The electronics housing of a patrol robot wears a light cowl, whose middle piece forms deck, nose and rear wall. Its left side is still open and needs closing. Take the lower rear corner of that side as datum, at the lid on which the cowl stands.

- At the rear wall the side's outer face goes straight up for 24 mm, then leans inward by 25 mm over the next 50, up to the deck at 74. The wall itself stops inside that face, by 2.2 mm on the straight part and 4.7 on the leaning one, so that the side lies over its edge. It bends into the deck with an outside radius of 5 mm.
- The deck's edge runs 559 mm forward. From there the nose slopes down, to a height of 39 mm at 651 mm.
- There a flat 45° corner piece follows, 36 mm high at its top.
- Outer faces are to be flush. A decorative panel is bonded on later.
- The deck's payload stands on its own pillars, so this side takes only knocks and rain.
- 100 a year.

The side is two flat faces that meet in one straight line, so a single sheet with one bend closes it. A seam along the knee would be one more weld to grind before the panel is bonded on.

I laser-cut it from 2 mm aluminium 5052-H32, which bends and welds well and is stiff enough for knocks, since it carries no payload. The bend is 26.6°, from 25 mm of lean over 50, with a 3 mm inside radius.

The flat pattern takes up the nose: the upper front corner is cut along the slope, from the deck's front end down to the corner piece, where the cut ends 0.9 mm below the nose's face. A small tip, 5.9 mm long, reaches forward from the bend's end, just above the knee, toward the top of that piece, and ends 0.5 mm short of it. A tip of 4.5 mm would end 1.9 mm short.

The edges are welded to the cowl, but its blank stops short of this side: by 1.6 mm along the nose and 2.7 along the rear wall's leaning part, too wide for a clean weld in 2 mm sheet. So I ask the cowl's designer to let the blank reach 1.4 mm further out at the nose and 2.5 at the rear wall's leaning part, running out to nothing at the deck, and at the rear wall's knee too. That leaves gaps of 0.2 mm at most.

The upper rear corner is rounded to 5 mm by the laser, and so lies flush with the cowl's bend to about 0.1 mm. A square one would stand 2 mm out of it.

The model, in FreeCAD:

```python
"""Left cheek. The origin is on the ground under the robot's middle, with the nose toward -x, the left side toward -y and z up; the brief's datum lies at (327, -317, 526)."""

import math
import FreeCAD as App
import Part
from FreeCAD import Vector

HALF_L = 352
HALF_W = 317
CORNER = 27
RIM_Z = 516
LID_T = 10
LID_Z = RIM_Z + LID_T
DECK_Z = 600
DECK_FRONT = -232
DECK_REAR = 327
DECK_Y = 292
KNEE_Z = 550
COWL_T = 2
COWL_R = 3

SIDE_LEAN = math.atan2(HALF_W - DECK_Y, DECK_Z - KNEE_Z)
MITRE = COWL_T / math.sqrt(2)  # how far the inside of a 45 degree corner lies in from its outside
CORNER_Z = 562  # top of the cowl's corner facet
out = 0
t = COWL_T
r = COWL_R
z = LID_Z

knee_z = KNEE_Z + out * math.tan(SIDE_LEAN / 2)
rise = lambda height: (height - KNEE_Z) / math.cos(SIDE_LEAN)  # up the leaning face
inward = Vector(0, math.cos(SIDE_LEAN), -math.sin(SIDE_LEAN)) * t


def lean(x, up):
    """A point on the outside of the leaning face, at x and a distance up from the knee."""
    return Vector(x, -HALF_W - out + up * math.sin(SIDE_LEAN), knee_z + up * math.cos(SIDE_LEAN))


def plate(*corners):
    """A flat piece of the leaning sheet through corners (x, up)."""
    points = [lean(*c) for c in corners]
    return Part.Face(Part.makePolygon(points + points[:1])).extrude(inward)


front = CORNER - HALF_L + MITRE
top = lean(front, rise(DECK_Z))

# section of the bent sheet
bend = Vector(front, -HALF_W - out + r + t, knee_z - (r + t) * math.tan(SIDE_LEAN / 2))
outer, inner = [
    [bend + Vector(0, -math.cos(a), math.sin(a)) * radius for a in (0, SIDE_LEAN / 2, SIDE_LEAN)]
    for radius in (r + t, r)
]
foot = Vector(front, -HALF_W - out, z)
section = Part.Wire([
    Part.makeLine(foot, outer[0]),
    Part.Arc(*outer).toShape(),
    Part.makeLine(outer[2], top),
    Part.makeLine(top, top + inward),
    Part.makeLine(top + inward, inner[2]),
    Part.Arc(*inner[::-1]).toShape(),
    Part.makeLine(inner[0], foot + Vector(0, t, 0)),
    Part.makeLine(foot + Vector(0, t, 0), foot),
])
sheet = Part.Face(section).extrude(Vector(DECK_REAR - front, 0, 0))

tip = plate((front, 1.2), (front, rise(CORNER_Z + 2)), (front - 5.9, rise(CORNER_Z)))  # the tip starts where the bend ends, and just clears the corner piece
sheet = sheet.fuse(tip).removeSplitter()
sheet = sheet.cut(plate((front, rise(CORNER_Z + 2)), (DECK_FRONT, rise(DECK_Z)), (front, rise(DECK_Z)))).removeSplitter()

rear_edges = [e for e in sheet.Edges if abs(e.CenterOfMass.x - DECK_REAR) < 1e-4]
upper_rear = max(rear_edges, key=lambda e: e.CenterOfMass.z)
sheet = sheet.makeFillet(r + t, [upper_rear])  # the upper rear corner follows the cowl's bend

result = sheet
Part.show(result)
```
